Your part ties together the top of a mower's cutter lift. Datum is the cutter's axis, x to the rear, all sizes in mm.

Four 8 mm rods end under it, each with an M4 thread: at x -82, y ±30 and x 0, y ±80. The lift screw's upper bush, 8 outside, sits at x -82, y 0. Above the part, gears with a centre distance of 40 link the screw to a motor hung underneath at x -105.5, y 32.4, with a 7 pilot and two M3 screws 8.5 either side in x.

A magnet on the rising carrier comes up beneath x -30, y -50. Its sensor board sits above the part on M3 screws at x -30, y -31 and -69, and must sense through it. When the carrier is driven onto its lower stop, the screw pushes up on its bush with 250 N. A hood leaves x -122 and y ±95; the cutter's cable moves behind x 18. Dry. Quantity: 1,000 yearly.

The sensor reads a magnet through the part, which rules out ordinary steel. A flat plate of 5052 aluminium, 3 mm thick, doesn't disturb it.

The worst load comes when the carrier is driven onto its lower stop: 250 N between two rods 60 mm apart, a moment of 250 × 60 / 4 = 3,750 N mm. Counting only a strip 40 mm wide, less the 8 mm bush hole, the stress is 3,750 / 48 = 78 MPa, well below yield.

The outline is 132 mm long and widens from 96 mm at the screw end to 180 at the outer rods. It stops at x 12, clear of the cable. All holes are laser cut except the bush seat, which is reamed, and the two sensor threads, which are tapped in a jig.

CAD program (CadQuery, mm):

```python
"""Lift bridge."""

import math
import cadquery as cq


def polar(r, degrees):
    return r * math.cos(math.radians(degrees)), r * math.sin(math.radians(degrees))


def both(corners):
    """Corners on the +y side, and their mirror images."""
    return [*corners, *((x, -y) for x, y in reversed(corners) if y)]


SIDES = (-1, 1)
LEAD_SCREW_AT = (-82, 0)
GUIDES = [(LEAD_SCREW_AT[0], s * 30) for s in SIDES]
PILLARS = [(0, s * 80) for s in SIDES]
BRIDGE_THICK = 3
BRIDGE = both([(-120, 48), (-14, 90), (12, 90)])
GEAR_MODULE = 1
GEAR_TEETH = 60
PINION_TEETH = 20
LIFT_MOTOR_AT = tuple(a + b for a, b in zip(LEAD_SCREW_AT, polar(GEAR_MODULE * (GEAR_TEETH + PINION_TEETH) / 2, 126)))
LIFT_MOTOR_SCREWS = [(LIFT_MOTOR_AT[0] + s * 8.5, LIFT_MOTOR_AT[1]) for s in SIDES]
HOME_AT = (-30, -50)
HALL_SCREWS = [(0, s * 19) for s in SIDES]


def hall_screws(at):
    return [(at[0] + u, at[1] + v) for u, v in HALL_SCREWS]


def make_lift_bridge():
    plate = (
        cq.Workplane("XY")
        .polyline(BRIDGE)
        .close()
        .extrude(BRIDGE_THICK)
        .edges("|Z and (not <X) and (not >X)")
        .fillet(10)
        .edges("|Z and (<X or >X)")
        .fillet(8)
    )
    return (
        plate.faces(">Z")
        .workplane(origin=(0, 0, BRIDGE_THICK))
        .pushPoints(GUIDES + PILLARS)
        .hole(4.5)
        .pushPoints(LIFT_MOTOR_SCREWS)
        .hole(3.4)
        .pushPoints([LIFT_MOTOR_AT])
        .hole(7.2)
        .pushPoints([LEAD_SCREW_AT])
        .hole(8)
        .pushPoints(hall_screws(HOME_AT))
        .hole(3)
    )


result = make_lift_bridge()
```
